- Bearing for a track drive pinion where it passes a pool cleaner's chassis wall. It must also line up the sealed motor housing behind the wall.
- Datum: outer face of the wall's boss, on the shaft axis; depth inward, in mm.
- Wall seat: 18 across at depth 4, narrowing inward by 0.6 degrees a side, 8.7 long. A key slot at its mouth is 2.3 wide, 3.15 long and 1.15 deep.
- Housing: its face lies at depth 15.2, with a bore of 17.7. A shaft seal starts at depth 21.7 and must not be touched.
- Pinion: acetal journal, 14 across, to depth 5.9; its gear's face stands 1.6 outside the datum.
- About 95 N at a stall, 96 rpm.
- Runs wet, with no grease.
- 120,000 a year.

One moulding does both jobs: a bearing at the wall, and a long nose that finds the housing. HDPE slides on wet acetal without swelling. At a stall, 95 N over 14 x 7.1 mm is about 1 MPa, at a slow 0.07 m/s. The bore's taper puts a new bush's load near the flange: on only 2 mm of length it is 3.4 MPa, still far below HDPE's yield of over 20 MPa.

The bush is 20.7 mm long under its flange. Its nose, 17.6 mm across, enters the housing's bore by 5.5 mm with 0.1 mm of play, and stops 1 mm short of the seal. The housing can therefore be lined up before it is screwed down.

The outside is 0.2 mm larger than the wall seat and follows its taper. Pressing it in closes the bore by about 0.1 mm, so the bore is moulded at 14.35 mm to leave 0.25 mm on the journal at the flange. From there it widens inward by 0.6 degrees a side, to come off its core, so the journal's inner end has nearly 0.4 mm. A key 2 mm wide stops it turning. The 1.2 mm flange stays 0.4 mm clear of the gear, which keeps the bush from working out.

The part in FreeCAD (millimetres):

```python
"""Pinion bush. Bearing of a pinion. Its nose reaches into the housing's seal boss, and so lines the sealed unit up with the chassis wall."""

import math
import FreeCAD as App
import Part
from FreeCAD import Vector

DRAFT = 0.6  # degrees on moulded walls
SLOPE = math.tan(math.radians(DRAFT))
SIDE_Y = 130  # outside of the chassis wall
BUSH_BORE, BUSH_D, BUSH_PRESS, BUSH_L, BUSH_FLANGE, BUSH_T = 14.35, 18, 0.2, 8, 1.2, 5.2  # the press closes the bore by 0.1
BUSH_KEY = (1, 2, 3)  # height, width, length
PILOT_D = 17.6
PILOT_L = 6
SEAL_W = 5
BEARING_Y = 103.5


def turned(profile):
    """The (radius, z) outline turned about z."""
    points = [Vector(x, 0, z) for x, z in profile]
    face = Part.Face(Part.makePolygon(points + points[:1]))
    return face.revolve(Vector(0, 0, 0), Vector(0, 0, 1), 360)


def seat_r(depth):
    """A bush's seat so far under its flange; seat and bush share their draft."""
    return BUSH_D / 2 + (BUSH_L / 2 - depth) * SLOPE


def bush_key():
    """The key under a bush's flange."""
    high, wide, long = BUSH_KEY
    return Part.makeBox(high + 0.5, wide, long, Vector(BUSH_D / 2 - 0.5, -wide / 2, -long))


def flanged_bush(length, end):
    """A keyed polyethylene bearing; z = 0 is under the flange, on the outer face of the wall's boss, and depths run toward -z. The gear shuts the flange in. end: its outline beyond the seat."""
    (root, tip), rim, bore = (seat_r(depth) + BUSH_PRESS / 2 for depth in (0, BUSH_L - 1)), BUSH_D / 2 + 2, BUSH_BORE / 2
    bush = turned([(bore + 0.4, -length), *end, (tip, 1 - BUSH_L), (root, 0), (rim, 0), (rim, BUSH_FLANGE), (bore + 0.4, BUSH_FLANGE), (bore, BUSH_FLANGE - 0.4), (bore, 0),
                   (bore + length * SLOPE, 0.4 - length)])
    return bush.fuse(bush_key()).removeSplitter()


length, r = SIDE_Y + BUSH_T - BEARING_Y - 2 * SEAL_W - 1, PILOT_D / 2

result = flanged_bush(length, [(r - 0.6, -length), (r - (PILOT_L - 1.2) * SLOPE, 1.2 - length), (r, PILOT_L - length)])
Part.show(result)
```
